A small combat robot, built once a year to a strict mass limit, needs the upper part of its body: a deck 20 mm above the seam with the lower part. Measured from the middle of the seam, screws join the two at (±24, ±36.5) and (±52, ±30.7), M2.5 in front and M2 behind, and 2.5 mm dowels stand up 2.5 at (±26.6, 38.8). Wheels at x ±44, y ±37 to ±46.8 rise 3 mm above the seam. The deck carries a lifting servo's mount on M3 screws at x 16 and 39, y -5 and 8, with 1.5 N m at stall. At the rear, a 7 mm square mast stands at x -53.9, y 3.5 and can see about 20 N at its tip, 146 up. M3 side rods pass through at x -40, 16 up. A screw switch at (-33.5, -5) is worked from above, and several leads pass through the deck.

The deck must be light yet hold threads, so I mill a tray from 6061-T6 plate with a 1 mm deck and 1.2 mm walls, and leave more metal mainly where a screw needs it. The mount's screws get bosses 6 across and 5 deep. At stall, 1.5 N m over their 23 mm spacing pulls about 33 N on each of two.

The rear wheel guards rise the full 20 mm because the side rods are bolted through them. The front wheels stand only 3 mm above the seam, so I leave the guards off there and save about 4 g each.

A band 14 mm high closes the mast's seat to a socket with 0.2 mm of play, and a notch below lets the aerial wire in. Counterbores 15.5 deep allow screws only 8 long. Tumbling rounds the edges that leads touch.

CAD program (build123d, mm):

```python
"""Upper half."""

from functools import cache
from build123d import *

GROUND_GAP = 3
HALF_H = 20
SEAM_Z = GROUND_GAP + HALF_H
WALL = 1.2
FLOOR = 1
WAIST_Y = 35.5
AXLE_X = 44
WELL_L, WELL_W = 30, 14
WELL_Y = WAIST_Y + WELL_W / 2
GUARD_Y = WAIST_Y + WELL_W + WALL
CORNER_R = 3.2
SLOT_W = 10.2
END_X = AXLE_X + SLOT_W / 2 + WALL
WAIST_BOSS, WAIST_BOSS_R = (24, 36.5), 5
END_BOSS, BOSS_R = (52, 30.7), 4.2
BOSS_INNER_R = 3.7
FRONT_SCREWS, REAR_SCREWS = [[(i * x, j * y) for x, y in (WAIST_BOSS, END_BOSS) for j in (1, -1)] for i in (1, -1)]
FRONT_SINK_D, REAR_SINK_D = 5.3, 4.8
FRONT_THREAD, REAR_THREAD = 2.5, 2  # each the largest cap screw whose head has room in its counterbore
CHASSIS_SCREWS = {"front": (FRONT_SCREWS, FRONT_THREAD, FRONT_SINK_D), "rear": (REAR_SCREWS, REAR_THREAD, REAR_SINK_D)}
SINK_DEPTH = 15.5
DOWELS = [(i * 26.6, 38.8) for i in (1, -1)]
DOWEL_D = 2.5
DOWEL_OUT = 2.5
DOWEL_PILOT_D = 2.3
DOWEL_PLAY = 0.1
DOWEL_ROOM = 0.5
CRADLE_Y = 23
LEAD_SLOT, LEAD_SLOT_SIZE, LEAD_SLOT_R = (-27.5, -28.3), (15.5, 8.4), 1.6
KEY_HOLE, KEY_HOLE_D = (-33.5, -5), 7.5
AERIAL_HOLE, AERIAL_HOLE_D = (-42.5, -3.5), 3.5
MAST_HOLE, MAST_HOLE_D = (-46.5, 2.5), 4
LAMP_HOLE, LAMP_HOLE_D = (-2, 27), 3.1  # the power light
TIE_HOLES = [(1.5, -30), (35, -32)]
TIE_HOLE_D = 2
TIE_RETURN = (1.5, -13.5)
GUARD_TIE_X, GUARD_TIE_Z = -33.5, 27
GROMMET_AT = (3.3, 7)
GROMMET_L = 13
GROMMET_W = 6
LEAD_POST, LEAD_POST_D = (LEAD_SLOT[0], -22), 3.5  # the two outside leads are lashed to it
MOUNT_SCREWS = [(x, y) for x in (16, 39) for y in (-5, 8)]
DECK_BOSS_D, DECK_BOSS_H = 6, 5
SWITCH_SCREWS = [(KEY_HOLE[0] + x, KEY_HOLE[1] + 7) for x in (-4, 4)]
SWITCH_PAD_W, SWITCH_PAD_H, SWITCH_TAP = 4.5, 8, 5.2
MAST = 7
MAST_R = 1.5
MAST_Y = 3.5
MAST_SCREW_Z = SEAM_Z + 6
MAST_SEAT_W, MAST_SEAT_OUT = 13, 2.5
MAST_PLAY, MAST_BAND_W, MAST_BAND_H = 0.2, 8, 14  # a band closes the seat to a socket
MAST_X, MAST_BAND_X = -END_X - (MAST + MAST_PLAY) / 2, -END_X - MAST - MAST_PLAY - WALL
MAST_NOTCH = (3, 1.5)  # the aerial wire passes under the mast's foot
ROD_X = -40
ROD_Z = 39
CLEAR = {2: 2.4, 2.5: 2.9, 3: 3.4}
PITCH = {2: 0.4, 2.5: 0.45, 3: 0.5}
BOTTOM = (Align.CENTER, Align.CENTER, Align.MIN)
TOP = (Align.CENTER, Align.CENTER, Align.MAX)
NEAR = (90, 0, 0)
CORNERS = [(1, 1), (1, -1), (-1, 1), (-1, -1)]  # front left, front right, rear left, rear right


def mirrored(point, signs=CORNERS):
    return [(i * point[0], j * point[1]) for i, j in signs]


def blended(sketch, radius):
    """The outline with its hollow corners rounded (its outer corners, for a negative radius)."""
    with BuildSketch() as plan:
        add(sketch)
        offset(amount=radius)
        offset(amount=-radius)
    return plan.sketch


def tray_plan(guards):
    """Outline of a half: waist, screw bosses, and a guard at each of the given corners."""
    with BuildSketch() as plan:
        Rectangle(2 * END_X, 2 * WAIST_Y)
        with Locations(*mirrored(WAIST_BOSS)):
            Circle(WAIST_BOSS_R)
        with Locations(*mirrored(END_BOSS)):
            Circle(BOSS_R)
        with Locations(*mirrored((AXLE_X, WELL_Y), guards)):
            RectangleRounded(WELL_L + 2 * WALL, WELL_W + 2 * WALL, CORNER_R + WALL)
    return plan.sketch


def mast_socket():
    with BuildSketch() as plan:
        with Locations((MAST_X, MAST_Y)):
            RectangleRounded(MAST + MAST_PLAY, MAST + MAST_PLAY, MAST_R + MAST_PLAY / 2)
    return plan.sketch


def mast_seat():
    """The seat on the rear wall, and the band that tapers from it round the socket."""
    side = [(WALL - END_X, MAST_SEAT_W / 2), (-END_X - MAST_SEAT_OUT, MAST_SEAT_W / 2), (MAST_BAND_X, MAST_BAND_W / 2)]
    with BuildSketch() as plan:
        with Locations((0, MAST_Y)):
            Polygon(*side, *[(x, -y) for x, y in reversed(side)], align=None)
        fillet(plan.vertices().group_by(Axis.X)[0], MAST_R + WALL)
        fillet(plan.vertices().group_by(Axis.X)[-2], 1)
    return plan.sketch


@cache
def upper_plan():
    """The front guards are cut away down to the bosses."""
    with BuildSketch() as plan:
        add(tray_plan(CORNERS[2:]))
        stump = AXLE_X - WELL_L / 2 - WAIST_BOSS[0]
        with Locations(*mirrored((WAIST_BOSS[0] + stump / 2, WAIST_BOSS[1]), CORNERS[:2])):
            Rectangle(stump, 2 * WAIST_BOSS_R)
        cheek = WAIST_Y - END_BOSS[1]
        with Locations(*mirrored((END_BOSS[0], END_BOSS[1] + cheek / 2), CORNERS[:2])):
            Rectangle(2 * BOSS_R, cheek)
        add(mast_seat())
    return blended(plan.sketch, CORNER_R)


def wells(corners):
    with BuildSketch() as plan:
        with Locations(*mirrored((AXLE_X, WELL_Y), corners)):
            RectangleRounded(WELL_L, WELL_W, CORNER_R)
    return plan.sketch


def motor_slots(inner_y):
    """The four slots from the room out through the side walls, one beside each wheel."""
    with BuildSketch() as plan:
        with Locations(*mirrored((AXLE_X, (inner_y + WELL_Y) / 2))):
            Rectangle(SLOT_W, WELL_Y - inner_y)
    return plan.sketch


@cache
def upper_room():
    """The room of the upper half, with its four windows: the rear two open into the wells, the front two to the outside."""
    with BuildSketch() as plan:
        Rectangle(2 * (END_X - WALL), 2 * (WAIST_Y - WALL))
        add(motor_slots(CRADLE_Y))
        with Locations(*mirrored(WAIST_BOSS), *mirrored(END_BOSS)):
            Circle(BOSS_INNER_R, mode=Mode.SUBTRACT)
    return blended(plan.sketch, -CORNER_R)


def switch_pad():
    (x0, y), (x1, _) = SWITCH_SCREWS
    with BuildSketch() as plan:
        with Locations(((x0 + x1) / 2, y)):
            SlotCenterToCenter(x1 - x0, SWITCH_PAD_W)
    return plan.sketch


@cache
def make_upper_half():
    """Origin: the middle of the seam."""
    ceiling = HALF_H - FLOOR
    with BuildPart() as half:
        extrude(upper_plan(), HALF_H)
        extrude(wells(CORNERS[2:]), HALF_H, mode=Mode.SUBTRACT)
        extrude(upper_room(), ceiling, mode=Mode.SUBTRACT)
        with Locations(*[(x, y, HALF_H) for x, y in MOUNT_SCREWS]):
            Cylinder(DECK_BOSS_D / 2, DECK_BOSS_H, align=TOP)
            Hole(3 / 2)
        extrude(Pos(Z=HALF_H - SWITCH_PAD_H) * switch_pad(), SWITCH_PAD_H)
        with Locations((*LEAD_POST, HALF_H)):
            Cylinder(LEAD_POST_D / 2, SWITCH_PAD_H, align=TOP)
        with Locations(*[(x, y, HALF_H - SWITCH_PAD_H) for x, y in SWITCH_SCREWS]):
            Cylinder(2 / 2, SWITCH_TAP, align=BOTTOM, mode=Mode.SUBTRACT)
            Cylinder((2 - PITCH[2]) / 2, SWITCH_TAP + 1, align=BOTTOM, mode=Mode.SUBTRACT)
        with Locations(*DOWELS):
            Cylinder((DOWEL_D + DOWEL_PLAY) / 2, DOWEL_OUT + DOWEL_ROOM, align=BOTTOM, mode=Mode.SUBTRACT)
            Cylinder(DOWEL_PILOT_D / 2, DOWEL_OUT + 2 * DOWEL_ROOM, align=BOTTOM, mode=Mode.SUBTRACT)
        for screws, thread, sink_d in CHASSIS_SCREWS.values():
            with Locations(*[(x, y, HALF_H) for x, y in screws]):
                CounterBoreHole(CLEAR[thread] / 2, sink_d / 2, SINK_DEPTH)
        with BuildSketch(Plane.XY.offset(HALF_H)):
            with Locations(LEAD_SLOT):
                RectangleRounded(*LEAD_SLOT_SIZE, LEAD_SLOT_R)
            for at, d in ((KEY_HOLE, KEY_HOLE_D), (AERIAL_HOLE, AERIAL_HOLE_D), (MAST_HOLE, MAST_HOLE_D), (LAMP_HOLE, LAMP_HOLE_D)):
                with Locations(at):
                    Circle(d / 2)
            with Locations(GROMMET_AT):
                SlotOverall(GROMMET_L, GROMMET_W, rotation=90)
            with Locations(*TIE_HOLES, TIE_RETURN):
                Circle(TIE_HOLE_D / 2)
        extrude(amount=-FLOOR, mode=Mode.SUBTRACT)
        extrude(mast_socket(), HALF_H, mode=Mode.SUBTRACT)
        with Locations((-END_X - MAST_SEAT_OUT, MAST_Y, MAST_BAND_H)):
            Box(MAST, MAST_SEAT_W + 2, HALF_H, align=(Align.MAX, Align.CENTER, Align.MIN), mode=Mode.SUBTRACT)
        with Locations((-END_X, MAST_Y)):
            Box(4 * WALL, *MAST_NOTCH, align=BOTTOM, mode=Mode.SUBTRACT)
        with BuildSketch(Plane.YZ.offset(MAST_X)):
            with Locations((MAST_Y, MAST_SCREW_Z - SEAM_Z)):
                Circle(CLEAR[2] / 2)
        extrude(amount=MAST, both=True, mode=Mode.SUBTRACT)
        with Locations(*[Location((ROD_X, j * GUARD_Y, ROD_Z - SEAM_Z), NEAR) for j in (1, -1)]):
            Cylinder(CLEAR[3] / 2, 4 * WALL, mode=Mode.SUBTRACT)
        with Locations(Location((GUARD_TIE_X, -GUARD_Y, GUARD_TIE_Z - SEAM_Z), NEAR)):
            Cylinder(TIE_HOLE_D / 2, 4 * WALL, mode=Mode.SUBTRACT)
    return half.part


result = make_upper_half()
```
